A dusty little rescue robot needs a floor for about 0.2 kg of electronics between its side plates, ten a year. With x and y from the robot's middle, the 3 mm plates have their inner faces at y = ±37, each with two slots 38.4 mm long and 2.3 mm high centred on x = ±41. On top go a circuit board on M3 screws at x = −18.5 and 28.5, y = −23.5 and 30.5; an M4 aerial post at (39, −30); a switch at (15, −32.5) with M2 screws 22 mm apart along x and leads going down; and a battery plug, 22 × 11 mm, centred on (73, 27) and strapped down by a 3 mm tie. Leads with plugs up to 11 × 5.6 mm pass down near (47, 27), (51, −14) and (−36, 22), and a turning hub 32 mm across stands at deck level on x = −72.

Bare solder joints and leads lie just above and below this floor, and an aerial stands on it, so an insulating sheet is better than metal. Polycarbonate also bends under a knock where acrylic would crack. At 2 mm it fits the slots with 0.3 mm to spare. The 2 N load in the middle of the 74 mm span, taken on 100 mm of width, bends it by about 0.1 mm.

Four tabs, 38 mm long, reach into the slots and end flush with the plates' outer faces, so the deck needs no screws of its own. Between the plates it is 73.6 mm wide.

The cable ways are 14, 18 and 14 mm across. The largest plug measures 12.3 mm over its corners, so all of them pass. A notch of 20 mm radius clears the turning hub by 4 mm, and two short slots take the plug's tie. All this is one flat outline for the router, as a laser would char polycarbonate. A 1 mm cutter leaves a radius of only 0.5 mm in the corners beside the tabs, which clears the ends of the plates' slots.

The part in CadQuery (millimetres):

```python
"""Deck. Its four tabs lie in slots of the side plates."""

import cadquery as cq

M3_HOLE, M2_HOLE = 3.4, 2.4
PLATE_Y, PLATE_T = 37, 3
DECK_T = 2
DECK_X = (-62, 90)
DECK_TAB = (22, 60)
DECK_HOLES = [((47, 27), 14), ((51, -14), 18), ((-36, 22), 14)]  # cable ways, which the plugs pass
TIE_SLOT = (5, 2)
CAMERA_BOARD_AT = (5, 3.5)
CAMERA_BOARD_HOLES = (47, 54)
SWITCH_AT = (15, -32.5)
SWITCH_SCREW_PITCH = 22
SWITCH_SLOT = (14, 4.4)
AERIAL_AT = (39, -30)
PLUG_AT, PLUG = (73, 27), (22, 11, 5.6)
PAN_X = -72


def board_posts():
    return [(CAMERA_BOARD_AT[0] + i * CAMERA_BOARD_HOLES[0] / 2, CAMERA_BOARD_AT[1] + j * CAMERA_BOARD_HOLES[1] / 2) for i in (-1, 1) for j in (-1, 1)]


def switch_screws():
    return [(SWITCH_AT[0] + side * SWITCH_SCREW_PITCH / 2, SWITCH_AT[1]) for side in (-1, 1)]


tabs = (
    cq.Workplane("XY")
    .pushPoints([(side * sum(DECK_TAB) / 2, 0) for side in (-1, 1)])
    .rect(DECK_TAB[1] - DECK_TAB[0], 2 * (PLATE_Y + PLATE_T))
    .extrude(DECK_T)
)

deck = (
    cq.Workplane("XY")
    .center(sum(DECK_X) / 2, 0)
    .rect(DECK_X[1] - DECK_X[0], 2 * PLATE_Y - 0.4)
    .extrude(DECK_T)
    .union(tabs)
    .faces(">Z")
    .workplane(origin=(0, 0, 0))
    .pushPoints([(PAN_X, 0)])
    .circle(20)
    .cutBlind(-DECK_T)
    .pushPoints([SWITCH_AT])
    .slot2D(*SWITCH_SLOT)
    .cutBlind(-DECK_T)
    .pushPoints([(PLUG_AT[0] - PLUG[0] / 4, PLUG_AT[1] + side * (PLUG[1] + TIE_SLOT[1]) / 2) for side in (-1, 1)])
    .slot2D(*TIE_SLOT)
    .cutBlind(-DECK_T)
)

for places, d in ((board_posts(), M3_HOLE), (switch_screws(), M2_HOLE), ([AERIAL_AT], 4.2), *(([at], d) for at, d in DECK_HOLES)):
    deck = deck.pushPoints(places).hole(d)

result = deck
```
